On a 130 kg outdoor robot, each of four suspension dampers hangs by its top eye between two of these lugs under an aluminium 6061 box tube, 30 mm wide with 3 mm walls. The eye is 24 mm across and 19.4 mm wide, takes an M10 bolt, and has its axis 28 mm below the tube; the lugs' inner faces stand 20 mm apart. At a 3 g bump the front dampers push with 1.83 kN, leaning 26.6° from vertical in the plane of the lugs, and the rear ones with 1.96 kN, leaning 8.3°. Each lug takes half. Road spray reaches them, and 1,600 are needed a year.

The tube is 6061, so the lug is too and can be welded straight to it. It is a flat shape, laser-cut from 8 mm 6061-T6 plate, with no bend and no machining.

The foot is 28 mm wide, which keeps it on the tube's 30 mm face. The lower end is a 14 mm radius round the bolt, leaving 8.75 mm of metal beside the 10.5 mm hole.

The leaning front damper is the worse case at the weld: 0.92 kN × sin 26.6° × 28 mm = 11.5 N m. Over 8 × 28² / 6 = 1,045 mm³ that is 11 MPa, and the direct push adds about 4. Welded 6061 bears several times as much. At the rear the bolt presses on its hole with 980 N / (10 × 8 mm) = 12 MPa. One shape serves front and rear, so the shop cuts and stocks a single lug.

CAD program (CadQuery, mm):

```python
"""Damper hanger, drawn upside down: the foot that is welded to the tube lies on y = 0, and +y points down to the bolt."""

import cadquery as cq

HANGER_DROP = 28


def ear(width, reach, thickness):
    return (
        cq.Workplane("XY")
        .moveTo(-width / 2, 0)
        .lineTo(width / 2, 0)
        .lineTo(width / 2, reach)
        .threePointArc((0, reach + width / 2), (-width / 2, reach))
        .close()
        .extrude(thickness)
        .faces(">Z")
        .workplane(origin=(0, reach, thickness))
        .hole(10.5)
    )


def damper_hanger():
    return ear(28, HANGER_DROP, 8)


result = damper_hanger()
```
